- Closes a ring of screw holes round a robot joint against dust and splashes.
- Seat: a turned flange 144 mm across and 17.5 mm wide, measured from the face of the link it is screwed to.
- Twelve countersunk heads, 13.4 mm wide, sit 8.25 mm from that face, 0.4 mm below the flange's surface.
- At the other edge of the seat, across a 0.5 mm gap, a housing turns against the flange. Nothing may reach into the gap.
- The parts on both sides are 148 mm across at the joint, and the joint should look smooth. Further on, the housing has a side branch, and the arm's base, under one of the two bands, flares to 166 mm within 17.5 mm.
- Taken off and put back by hand at each repair of the joint.
- Two per arm: 1,200 a year.

This is a plain ring, so it needs no mould: it is cut to length from extruded silicone tube. At 17.5 mm it fills its seat and ends right at the edge of the turning gap, with nothing to spare. So it is cut to 17.5 +0/-0.5 mm and pushed up against the link's face. It covers the heads with more than 1 mm to spare on each side.

The free bore is 141 mm. Stretched onto the 144 mm flange it grips by about 2 %, which holds it without glue. To go on over a neighbour's 148 mm edge it stretches 5 %, easy for silicone by hand. As a closed ring it is hung on the link before the joint is set there, and stays rolled back on the link while the screws are driven. On the flaring base that takes up to 18 %, still easy by hand.

The 148 mm outside is the fitted size, flush with both neighbours, so the band is 2 mm thick in place. The tube must therefore be ordered with a wall of about 2 mm, not the difference between the free bore and the fitted outside.

The part in OpenSCAD (millimetres):

```openscad
// Large band. Covers a ring of radial screws.

$fn = 240;

BAND = 2;
COLLAR_BORE = 0.98;  // share of what a band or collar grips; each is drawn with its free bore and its fitted outside

radius = 74;
band = 17.5;

inside = floor(4 * COLLAR_BORE * (radius - BAND)) / 4;
eps = 0.01;

module ring(inside, outside, start, end) {
    translate([0, 0, start])
        difference() {
            cylinder(r = outside, h = end - start);
            translate([0, 0, -eps])
                cylinder(r = inside, h = end - start + 2 * eps);
        }
}

ring(inside, radius, 0, band);
```
